- Job: carry a robot wrist joint's output, 36 N m at peak, from its reducer into the next link.
- Datum: the next link's socket face, z = 0, with z into the socket.
- Reducer: output disc Ø45, face at z = −4, eight M3 threads 5 deep on a 34 mm circle. Its fixed ring lies at z = −7. A Ø18 shaft turns at 3,000 rpm in the middle and stands 1 mm above the disc.
- Socket: Ø64 H7, 8.4 deep, Ø76 outside, with eight countersunk M3 holes at z = 4.4, the first at 22.5°. A slot at 0°, 6 deep, takes a 4 mm clocking pin.
- A Ø11.96 tube for cables turns with the output and ends at z = 5.5.
- Round it: a seal ring of 69.1 bore from z = −2 to 0, and a housing of 70.4 bore below.
- 300 a year.

The piece joins two bolt patterns within 15 mm of length, and everything on it is round. So it is turned from 6061-T6 bar, with the disc's holes drilled on a mill and the radial ones in a jig.

At 36 N m each screw into the reducer sees 36/0.017/8 = 265 N, which the clamped face carries. The web is 4 mm thick, so M3 × 8 screws have 4 mm of thread in the disc. A rim 2.5 deep centres on the Ø45 disc and stays 0.5 clear of the fixed ring. A Ø20 recess, 1.5 deep, clears the spinning shaft.

The spigot is Ø63.98 and 8 high. Its 5.5 mm wall gives radial M3 × 10 screws about 4 mm of thread, and holds the reamed Ø4 pin hole. A central hub seats the tube over 8 mm for bonding, against a 1 mm lip.

CAD program (CadQuery, mm):

```python
"""Small output flange."""

import cadquery as cq

FIT = 0.04  # play of the pilot on the reducer's disc
LINK_FIT = 0.02
KEY_D = 4
KEY_AT = 3.2
KEY_OUT = 2.5
TUBE_HUB = 6.5  # the output tube's seat stands this far above the flange's floor
LEAD = 0.5  # lead-in chamfers
GAP = 2  # between a housing's nose and the next link, filled by the slide ring
PILOT = 2.5  # depth of the output flange's pilot
CLEAR = {3: 3.4, 4: 4.5, 5: 5.5, 6: 6.6, 8: 9, 10: 11}  # ISO 273 medium

nose, output = 52, 50
spigot_d, spigot, spigot_wall = 64, 8, 5.5
radial_m, radial_count, radial_at = 3, 8, 4.4
gear_d, gear_count, gear_m, gear_shaft = 70, 8, 3, 18
output_d, output_circle = 45, 34
tube_d, tube_stock, tube_wall = 12, 12.7, 1.2

reach = nose + GAP
web = output - reach
bottom = web - PILOT
inner = spigot_d / 2 - spigot_wall
outer = (spigot_d - LINK_FIT) / 2
neck = (gear_d - 1) / 2
pilot = (output_d + FIT) / 2
tube = tube_d / 2
tube_bore = tube_stock / 2 - tube_wall
tube_hub = tube_d / 2 + 3
relief = gear_shaft / 2 + 1

# An output flange as turned, from its shoulder at z = 0: pilot and web below, spigot above.
section = [
    (tube, web + 1.5 + 0.3),
    (tube + 0.3, web + 1.5),
    (relief, web + 1.5),
    (relief, web),
    (pilot, web),
    (pilot, bottom + LEAD),
    (pilot + LEAD, bottom),
    (neck - LEAD, bottom),
    (neck, bottom + LEAD),
    (neck, -0.3),
    (neck - 0.3, 0),
    (outer, 0),
    (outer, spigot - LEAD),
    (outer - LEAD, spigot),
    (inner + LEAD, spigot),
    (inner, spigot - LEAD),
    (inner, 0),  # the floor round the tube's hub
    (tube_hub, 0),
    (tube_hub, TUBE_HUB),
    (tube_bore + LEAD, TUBE_HUB),
    (tube_bore, TUBE_HUB - LEAD),
    (tube_bore, TUBE_HUB - 1),
    (tube, TUBE_HUB - 1),
]
flange = cq.Workplane("XZ").polyline(section).close().revolve(360, (0, 0, 0), (0, 1, 0))

# output screws
flange = (
    flange.copyWorkplane(cq.Workplane("XY"))
    .polarArray(output_circle / 2, 0, 360, gear_count)
    .circle(CLEAR[gear_m] / 2)
    .cutThruAll()
)

# The tapped holes through a spigot's wall, and the reamed one for its pin.
tapped = (
    cq.Workplane("YZ", origin=(inner - 0.5, 0, radial_at))
    .circle(radial_m / 2)
    .extrude(spigot_wall + 1)
)
for k in range(radial_count):
    flange = flange.cut(tapped.rotate((0, 0, 0), (0, 0, 1), (k + 0.5) * 360 / radial_count))

reamed = (
    cq.Workplane("YZ", origin=(inner - 0.5, 0, KEY_AT))
    .circle(KEY_D / 2)
    .extrude(KEY_OUT + spigot_wall + 0.5)
)
result = flange.cut(reamed)
```
